Behind the bulkhead of a driverless forklift, a floor must carry about 800 kg of counterweights and hydraulics above and two casters below, which push up with about 550 kg each; 200 are needed a year, for −25 °C. From the steering axis, with x to the rear, the bulkhead's face is at x = −241 mm, the side plates' inner faces are at y = ±396 mm and end at x = 25, the skirt's inner face is at x = 260, M20 tie rods pass at (−170, ±290) and (130, ±250), and each caster is held by four M10 screws, 105 × 140 mm apart about (−40, ±275), that reach 15 mm into the floor. The drive unit is lifted in from below and needs x = −232 to 174 and y = ±180, while scanners of 38 mm radius stand at (215, ±372) and reach above the floor's underside.

This is a flat U of 19 mm S355, laser cut, then drilled and tapped in a jig. The casters stand right under the counterweights, so most of their force passes straight through the plate instead of bending it. The thickness also holds the full 15 mm of the M10 screws without letting them through to the slabs above.

The open well is 368 mm wide and ends 180 mm behind the steering axis. The drive unit passes with 4 mm on each side and 6 mm behind, where its steering stop lug reaches furthest. The well's inner corners have a 40 mm radius.

Straight edges fit the side plates and bulkhead for welding. Behind the side plates, the outer corners are cut off from (90, 396) to (240, 250). This leaves about 32 mm to each scanner's round body and lets its cable rise past the edge. The tie rods have 22 mm holes.

CAD program (FreeCAD, mm):

```python
"""Deck."""

import math

import FreeCAD as App
import Part
from FreeCAD import Vector

T19 = 19.05
CLEAR = {3: 3.4, 4: 4.5, 5: 5.5, 6: 6.6, 8: 9, 10: 11, 12: 13.5, 16: 17.5, 20: 22}
FRAME_IN = 396
BULKHEAD_X = 600
BULKHEAD_BACK = BULKHEAD_X + T19
DECK_REAR = 1100
WELL_HALF = 184
WELL_REAR = 1040
TIE_RODS = [(690, 290), (690, -290), (990, 250), (990, -250)]
CASTER_X = 820
CASTER_Y = 275
CASTER_SCREW = (52.5, 70)
STEER_X = 860
SIDES = (-1, 1)


def plan(z=0, x=0, y=0):
    """A sketch plane for (x, y) at height z; the point (x, y) is the piece's origin."""
    return App.Placement(Vector(-x, -y, z), App.Rotation())


def outline(plane, corners):
    """A sketch through corners (u, v) or (u, v, radius)."""
    points = [plane.multVec(Vector(c[0], c[1], 0)) for c in corners]
    bends = []
    for i, (point, corner) in enumerate(zip(points, corners)):
        radius = corner[2] if len(corner) > 2 else 0
        if not radius:
            bends.append((point,))
            continue
        back = (points[i - 1] - point).normalize()
        ahead = (points[(i + 1) % len(points)] - point).normalize()
        half_angle = back.getAngle(ahead) / 2
        setback = radius / math.tan(half_angle)
        middle = (back + ahead).normalize() * (radius / math.sin(half_angle) - radius)
        bends.append((point + back * setback, point + middle, point + ahead * setback))

    edges = []
    for i, bend in enumerate(bends):
        edges.append(Part.LineSegment(bends[i - 1][-1], bend[0]).toShape())
        if len(bend) == 3:
            edges.append(Part.Arc(*bend).toShape())
    return Part.Face(Part.Wire(edges))


def mirrored(half, axis=1):
    """An outline from its half and that half's mirror image."""
    return half + [tuple(-c if k == axis else c for k, c in enumerate(corner)) for corner in half[::-1]]


def pad(plane, corners, thick):
    return outline(plane, corners).extrude(Vector(0, 0, thick))


def bosses(plane, spots, d, length):
    return [Part.makeCylinder(d / 2, length, plane.multVec(Vector(x, y, 0))) for x, y in spots]


def holes(part, plane, spots, d, length):
    return part.cut(bosses(plane, spots, d, length))


CASTER_PATTERN = [(a * CASTER_SCREW[0], b * CASTER_SCREW[1]) for a in SIDES for b in SIDES]
CASTER_HOLES = [(CASTER_X + x, s * CASTER_Y + y) for s in SIDES for x, y in CASTER_PATTERN]

face = plan(0, STEER_X)
part = pad(face, mirrored([(DECK_REAR, 250, 20), (950, FRAME_IN, 20), (BULKHEAD_BACK, FRAME_IN), (BULKHEAD_BACK, WELL_HALF), (WELL_REAR, WELL_HALF, 40)]), T19)
part = holes(part, face, TIE_RODS, CLEAR[20], T19)
part = holes(part, face, CASTER_HOLES, 10, T19)

result = part
Part.show(result)
```
